- In a crane's gripper beam, this part pushes a hook lever shut from a crank on a turning shaft.
- Pin centres are 616.05 mm apart, on the crank and on the lever.
- Both pins are shoulder screws, 12 mm in diameter with a 10 mm long shoulder. The part must swing freely on them.
- The crank pin runs on a 50 mm radius about a 28.6 mm shaft and turns 38 degrees. The part passes on the side of the shaft where the pin is.
- Worst load: 3.9 kN of compression, when one hook jams and takes its cylinder's whole force.
- 108 a year, in cement dust.

Compression over 616 mm makes this a buckling problem, so thickness comes first. In flat plate 32 mm wide, 6.35 mm would buckle at about 3.7 kN, below the load. At 9.53 mm, I = 32 × 9.53³/12 = 2,308 mm⁴, and π²EI/L² gives 12.6 kN, a margin of three. That thickness also leaves 0.47 mm of end play under the 10 mm shoulder.

The link is a straight slot shape with round ends, laser-cut from S355. Beside each eye 19.9 mm of width remains, which carries the load at about 21 MPa.

The eyes are reamed to 12.1 mm in a jig after cutting. A laser edge would be too rough for a pivot, and the jig keeps the centre distance equal, so that all hooks on a shaft close together. The eyes are masked for painting.

The part in CadQuery (millimetres):

```python
"""Long link."""

from math import cos, hypot, radians, sin
import cadquery as cq

SIDES = (-1, 1)
T_PLATE = 9.53
SHAFT_Y = -110
SHAFT_Z = 735
CRANK_R = 50
CRANK_LEAN = 12
JAW_Y = 505
JAW_Z = 625
JAW_UP = 150
JAW_OPEN = 6
LINK_WIDE = 32
LINK_PIN = (12, 10, 10, 16, 18, 9)


def leaning(origin, length, lean):
    """(y, z) at that length from origin, leaning from upright toward +y."""
    return origin[0] + length * sin(radians(lean)), origin[1] + length * cos(radians(lean))


def distance(a, b):
    return hypot(b[0] - a[0], b[1] - a[1])


SHAFT_AT = (SHAFT_Y, SHAFT_Z)
CRANK_PINS = {side: leaning(SHAFT_AT, -side * CRANK_R, CRANK_LEAN) for side in SIDES}
JAW_PINS = {side: leaning((side * JAW_Y, JAW_Z), JAW_UP, -side * JAW_OPEN) for side in SIDES}
NEAR_LINK, FAR_LINK = (distance(CRANK_PINS[s], JAW_PINS[s]) for s in SIDES)

length = FAR_LINK

result = (
    cq.Workplane("XY")
    .center(length / 2, 0)
    .slot2D(length + LINK_WIDE, LINK_WIDE)
    .extrude(T_PLATE)
    .faces(">Z")
    .workplane(origin=(0, 0, T_PLATE))
    .pushPoints([(0, 0), (length, 0)])
    .hole(LINK_PIN[0] + 0.1)
)
```
